One of two arms that carry a ground stabiliser behind a tracked rig.

- Datum: the pivot axis, level and across the rig.
- At the pivot: a pin with a 50 mm shoulder, then a neck 39.9 in diameter and 23 long, then an M36 thread. The nut must clamp the arm against the shoulder; the pin turns with the arm.
- At the far end: the front face of a 100 mm square tube with 12 mm corner radii. The face lies 670 behind the axis, the tube's centre 55 below it.
- The two arms' pivots must line up once they are joined to the tube.
- Load: 25 kN along the arm, and 5 kN up or down at the pivot when the ground is uneven.
- Mud and stones. 80 a year.

The nut has to bear on the arm before it runs onto the neck, so the plate must be thicker than 23 mm. I take 25 mm S355, laser-cut, with a 40 mm bore.

The outline is the shortest one between its two jobs: a 45 mm radius round the pivot, with straight edges running to the tube. There the arm is 76 mm deep, exactly the flat between the tube's corner radii, so the weld sits on flat metal.

Bending is worst at the tube: 5 kN × 670 mm / (25 × 76² / 6) = 139 MPa, plus 13 MPa from the 25 kN pull. Beside the bore that pull gives only 20 MPa.

Welding moves the arms, so both bores must be finished in line afterwards. Cut at their full 40 mm, they would leave no metal for that: the laser cuts them at 32 mm, and they are bored out to 40 mm once both arms are on the tube. That leaves 4 mm a side to bring the pivots true. The program draws the finished bore, which takes the pin's neck; the drawing for the laser gets the 32 mm.

CAD program (build123d, mm):

```python
"""Stabiliser arm, drawn flat: x runs to the rig's rear, y up, and the thickness along z.
The pivot axis is at x = 1150, y = 440.
"""

import math
from functools import cache
from itertools import pairwise
from typing import NamedTuple
from build123d import *

PIVOT_NECK = 40
STABILISER_PIVOT = (1150, 440)
BLADE_Y = 1870
BLADE_Z = 385
BLADE = 100
EAR_T = 25


class Round(NamedTuple):
    """A circle that an outline wraps round."""
    x: float
    y: float
    r: float


def profile(points):
    """A sketch through corners (x, y), rounded corners (x, y, radius) and Rounds."""
    spots = [Vector(p[0], p[1]) for p in points]
    sense = math.copysign(1, sum(a.cross(b).Z for a, b in pairwise(spots + spots[:1])))
    circles = []
    for i, p in enumerate(points):
        if len(p) == 2 or isinstance(p, Round):
            circles.append((spots[i], sense * p[2] if len(p) == 3 else 0))
            continue
        back, on = (spots[i - 1] - spots[i]).normalized(), (spots[(i + 1) % len(spots)] - spots[i]).normalized()
        circles.append((spots[i] + (back + on) * (p[2] / abs(on.cross(back).Z)), math.copysign(p[2], on.cross(back).Z)))
    runs = []
    for (a, ra), (b, rb) in pairwise(circles + circles[:1]):
        way = (b - a).normalized().rotate(Axis.Z, -math.degrees(math.asin((rb - ra) / (b - a).length)))
        out = Vector(way.Y, -way.X)
        runs.append((a + out * ra, b + out * rb, way))
    edges = []
    for (start, end, way), (following, _, _) in pairwise(runs + runs[:1]):
        edges.append(Edge.make_line(start, end))
        if (following - end).length > 1e-6:
            edges.append(Edge.make_tangent_arc(end, way, following))
    return Face(Wire(edges))


def slab(points, thickness, on=Plane.XY, mode=Mode.ADD):
    return extrude(on * profile(points), thickness, dir=on.z_dir, mode=mode)


def holes(d, points, on=Plane.XY, reach=500):
    with Locations(*[on.location * Pos(*p) for p in points]):
        Cylinder(d / 2, 2 * reach, mode=Mode.SUBTRACT)


@cache
def make_stabiliser_arm():
    with BuildPart() as part:
        slab([Round(*STABILISER_PIVOT, 45), (BLADE_Y - BLADE / 2, BLADE_Z - 38), (BLADE_Y - BLADE / 2, BLADE_Z + 38)], EAR_T)
        holes(PIVOT_NECK, [STABILISER_PIVOT])  # finished size: laser-cut at 32, and bored in line once both arms are on the tube
    return part.part


result = make_stabiliser_arm()
```
